Each thin ABS shell round a robot's column weighs about 1 kg and is held at six points, with nothing allowed to show on its outside; design the piece that ties it to the steel frame at one such point. The frame there is a 3 mm plate with a 4.6 mm hole, reached only from the plate's back, and the shell's inner side face stands 10.5 mm from the hole's axis at the plate's front, closing in by 1.5 degrees with distance from the plate. The shell is put on last and can't be reached from inside afterwards, and 12,000 pieces are needed a year.

No fastener may pierce the shell, so the shell has to be glued. The frame side can be screwed first, from behind. ABS bonds well to an ABS shell, and 12,000 a year pays for a small mould.

The piece is a round boss, a 3 mm web and a flat pad. The boss is 8.8 mm across with a cored hole tapering from 3.4 to 3.1 mm, for a 4.2 mm tapping screw through the plate. The pad is 28 mm long and 16 mm deep, about 440 mm² of glue area, and ends 0.1 mm short of the shell for the glue line.

All outer sides taper by 1.5 degrees. That is the draft the mould needs, and it also lays the pad parallel to the leaning shell.

The model, in build123d:

```python
"""Bond block."""

import math
from build123d import *

WALL = 3  # formed and moulded ABS
BOND = 0.1  # glue line
ARCH_HALF = 124
ARCH_DRAFT = 1.5
OPENING_Y = 128
LINER_T = 2
SHEET = 3
LINER_Y = OPENING_Y + 2
UPRIGHT_FACE = LINER_Y + LINER_T + SHEET
BLOCK_X = 107
BOND_L, BOND_PAD = 16, (2.5, 28)
UP = (Align.CENTER, Align.CENTER, Align.MIN)


def arch_side(y, wall=0):
    return ARCH_HALF - wall + y * math.tan(math.radians(ARCH_DRAFT))


reach = arch_side(-UPRIGHT_FACE, WALL) - BOND - BLOCK_X
with BuildPart() as block:  # a boss that is screwed to the frame; the shell's side is then bonded to its pad
    with BuildSketch():
        Circle(4.4)
        Rectangle(reach - 1, 3, align=(Align.MIN, Align.CENTER))
        with Locations((reach, 0)):
            Rectangle(*BOND_PAD, align=(Align.MAX, Align.CENTER))
    extrude(amount=BOND_L, taper=ARCH_DRAFT)
    Cone(1.7, 1.55, BOND_L, align=UP, mode=Mode.SUBTRACT)

result = block.part
```
